Lamps and fans on a patrol vehicle are switched by a circuit board, 90 × 66 × 1.6 mm, that needs a box of its own. With the board's centre as datum, four 2.9 × 9.5 mm tapping screws hold it at the corners of an 80 × 56 mm rectangle. The lid carries panel connectors that hang 12.5 mm below its underside, and their wires need about 20 mm more to bend down to the board. The lid seals on a foam frame that is 2 mm thick when squeezed, and two M5 screws at 56 mm to each side pass through lid and box into the plate below. Round each of these screws the lid has a pillar, 13 mm across and 38 mm long, that stands on the box's foot and so sets the foam's squeeze. The box rides under covers, in damp and vibration, up to 70 C. Sixty a year.

Sixty boxes a year don't pay for a mould, and the shape combines posts, feet and a thin-walled tub, so it is printed in PA12 powder, which is tough enough for tapping screws.

The inside is 93 × 69 mm, 1.5 mm clear of the board all round, with 2.5 mm walls and a 3 mm floor. Height follows from the stack: posts that end 8 mm above the underside, the 1.6 mm board, then 32.4 mm to the lid for connectors and wires. With 2 mm left for the foam, the rim is at 40 mm.

The posts are 7 mm across with 2.3 mm pilot holes. These run through the floor, so loose powder can leave, and each screw then fills nearly 8 mm of its hole. The M5 screws pass outside the tub, through 5.8 mm holes in 4 mm feet, so they make no leak into it.

CAD program (build123d, mm):

```python
"""Controller case."""

from build123d import *

FOOT_T, FOOT_EDGE = 4, 7
UNITS = {"Motor drive": (200, 110, 70), "Contactor box": (200, 170, 110), "Safety relay": (90, 90, 60), "Converter": (200, 150, 65), "Power manager": (76, 120, 50),
         "Distribution unit": (84, 120, 50), "Master controller": (130, 90, 40), "Brake unit": (130, 80, 90), "Backup battery": (170, 70, 95), "Coolant pump": (150, 100, 100),
         "Computer": (180, 230, 85), "Router": (110, 120, 40), "Inertial unit": (70, 50, 25)}
AUX_SCREWS = (80, 56)
AUX_CASE = (126, 74, 42)
AUX_SEAT = 8
AUX_GASKET = (2, 3)
DOWN = (Align.CENTER, Align.CENTER, Align.MAX)
SIDES = (1, -1)


def outline(points, radius=0, grow=0):
    """A polygon with round corners, grown all round."""
    with BuildSketch() as shape:
        clockwise = sum((b[0] - a[0]) * (b[1] + a[1]) for a, b in zip(points, [*points[1:], points[0]])) > 0
        Polygon(*(points[::-1] if clockwise else points), align=None)
        if radius:
            fillet(shape.vertices(), radius)
        if grow:
            offset(amount=grow, kind=Kind.INTERSECTION)
    return shape.sketch


def prism(plane, points, start, end, radius=0, grow=0):
    """An outline on a plane, extruded between two offsets of that plane."""
    with BuildPart() as block:
        with BuildSketch(plane.offset(start)):
            add(outline(points, radius, grow))
        extrude(amount=end - start)
    return block.part


def plate(points, thickness, holes=(), windows=(), radius=4):
    """A flat blank: holes are (x, y, d), windows (x, y, width, height, corner radius)."""
    with BuildPart() as blank:
        with BuildSketch():
            add(outline(points, radius))
            for x, y, w, h, r in windows:
                with Locations((x, y)):
                    RectangleRounded(w, h, r, mode=Mode.SUBTRACT)
            for d in sorted({hole[2] for hole in holes}):
                with Locations(*[hole[:2] for hole in holes if hole[2] == d]):
                    Circle(d / 2, mode=Mode.SUBTRACT)
        extrude(amount=thickness)
    return blank.part


def corners(w, h, x=0, y=0):
    return [(x + i * w / 2, y + k * h / 2) for i, k in ((-1, -1), (1, -1), (1, 1), (-1, 1))]


def feet(name, x=0, y=0):
    """Screw places of a cased unit: four on the long ones, two on the others."""
    length, width, _ = UNITS.get(name, AUX_CASE)
    return corners(length - 2 * FOOT_EDGE, width - 4 * FOOT_EDGE, x, y) if length > 150 else [(x + s * (length / 2 - FOOT_EDGE), y) for s in SIDES]


length, width, height = AUX_CASE
body = corners(length - 4 * FOOT_EDGE, width)
with BuildPart() as case:
    add(plate(corners(length, width), FOOT_T, [(*spot, 5.8) for spot in feet("Controller case")]))
    add(prism(Plane.XY, body, FOOT_T, height - AUX_GASKET[0], 4))
    add(prism(Plane.XY, body, FOOT_T - 1, height, 4, -2.5), mode=Mode.SUBTRACT)
    with Locations((0, 0, AUX_SEAT)), Locations(*corners(*AUX_SCREWS)):
        Cylinder(3.5, AUX_SEAT, align=DOWN)
        Hole(1.15)

result = case.part
```
